A prosthetic knee senses load through two rollers, each in a greased steel race that fills a pocket of 20.75 by 20 mm with 6 mm corner radii, whose aluminium walls stand 0.4 mm past the race on each side, and both sides of each race must be closed against rain and grit, from -10 to 50 °C. An 8 mm pin passes through the middle and shifts 0.375 mm each way along the longer side, while the ear that holds the pin, 15 mm across, stands 0.7 mm from the race's face and may come closer by up to 0.1 mm. The closure must add hardly any friction, since the linkage has to feel small loads, and 1,600 are needed a year.

The closure is a thin plate that stays in the pocket while the pin moves in its hole. At 0.5 mm thick it leaves 0.2 mm to the ear. If the ear does touch, PTFE drags least of all the usual plastics, and grease and water don't harm it.

Its outline is 0.04 mm larger than the pocket each way, so it is pressed in and needs no fastener. At -10 °C it has shrunk some 0.06 mm more than the pocket and sits loose, but the ear is never more than 0.4 mm from the pocket's mouth, so the 0.5 mm plate can't get out. While it is pressed, so thin a plate may dish off the race until it touches the ear. PTFE is so soft that it then pushes with about 1 N at most, and drags with some 0.1 N.

The hole is 9.2 mm. With the pin at the end of its shift, 0.22 mm is still free, so the pin never rubs. The ear laps the hole by at least 2.5 mm all round, which makes a long, narrow way in for grit.

It is routed from skived sheet of the right thickness, bought with one side etched, since tape doesn't hold on bare PTFE, and taped down flat by that side. The etched side goes against the race.

The part in FreeCAD (millimetres):

```python
"""Race shield. Closes a side of the greased race; the bracket's ear laps its hole by 2.5 all round."""

import FreeCAD as App
import Part
from FreeCAD import Vector

PRESS = 0.02
SLIDE_TRAVEL = 0.75
RACE_H = 20
RACE_R = 6
RACE_SHIELD_T = 0.5
PIN_D = 8

grow = 2 * PRESS
length, height = RACE_H + SLIDE_TRAVEL + grow, RACE_H + grow

shield = Part.makeBox(length, height, RACE_SHIELD_T, Vector(-length / 2, -height / 2, 0))
corners = [e for e in shield.Edges if abs(e.CenterOfMass.z - RACE_SHIELD_T / 2) < 1e-6]
shield = shield.makeFillet(RACE_R + grow / 2, corners)

hole = Part.makeCylinder((PIN_D + SLIDE_TRAVEL + 0.45) / 2, RACE_SHIELD_T + 2, Vector(0, 0, -1))

result = shield.cut(hole)
Part.show(result)
```
